One bolt of a two-bolt clamp jaw is set by hand to suit the rod, and then acts as the jaw's fulcrum while the other bolt is tightened. Please design its nut.

Take the pressure face as zero. It bears on a 15 mm washer, on an M8 steel bolt that pulls up to 2.1 kN. With the thickest rod, only 9.1 mm of full thread is left past the face; beyond that the bolt's tip is pinched oval, so that the nut can't come off. The jaw's back slopes up beside the nut, reaching 4 mm above the pressure face at 11 mm from the bolt's axis.

Users spin it with a finger and thumb and never need to tighten it hard. Stay within 15 mm of the axis. The clamp sees sweat and damp. Yearly need: 20,000.

Spinning wants a round rim, not wings. I make the rim 22 mm in diameter and 5 mm thick, knurled for damp fingers.

The jaw's back reaches 4 mm up at the rim's edge, so the rim stands on a 13 mm neck, 5.5 mm high, and clears it by 1.5 mm. The neck also gives a pressure face that fits on the washer.

That makes the nut 10.5 mm high, but only 9.1 mm of thread is left on the thickest rod. A dish 16 mm wide and 2 mm deep in the outer face shortens the thread to 8.5 mm. It still exceeds the bolt's diameter, enough for 2.1 kN in steel.

The shape is a stepped disc, which cold forming from C10C wire makes in two blows before piercing, knurling and tapping. Chamfers of 0.5 mm take off the sharp edges, and the nut is chromed against sweat.

The model, in OpenSCAD:

```openscad
// Thumb nut. Spun by hand to the rod's size, it is the jaw's fulcrum.

$fn = 96;

BOLT_D = 8;
CHAMFER = 0.5;
FLANGE_D = 13;

THUMB_D = 22;
THUMB_H = 10.5;  // its knurled rim stands clear of the jaw's back
THUMB_NECK = 5.5;
THUMB_THREAD = 8.5;
THUMB_DISH = 16;

module nut() {
    rotate_extrude()
        polygon([
            // flange
            [BOLT_D / 2 + CHAMFER, 0],
            [FLANGE_D / 2 - CHAMFER, 0],
            [FLANGE_D / 2, CHAMFER],
            [FLANGE_D / 2, THUMB_NECK - CHAMFER],
            [FLANGE_D / 2 + CHAMFER, THUMB_NECK],
            // rim
            [THUMB_D / 2 - CHAMFER, THUMB_NECK],
            [THUMB_D / 2, THUMB_NECK + CHAMFER],
            [THUMB_D / 2, THUMB_H - CHAMFER],
            [THUMB_D / 2 - CHAMFER, THUMB_H],
            // dish
            [THUMB_DISH / 2 + CHAMFER, THUMB_H],
            [THUMB_DISH / 2, THUMB_H - CHAMFER],
            [THUMB_DISH / 2, THUMB_THREAD + CHAMFER],
            [THUMB_DISH / 2 - CHAMFER, THUMB_THREAD],
            // bore, countersunk from below
            [BOLT_D / 2, THUMB_THREAD],
            [BOLT_D / 2, CHAMFER],
        ]);
}

nut();
```
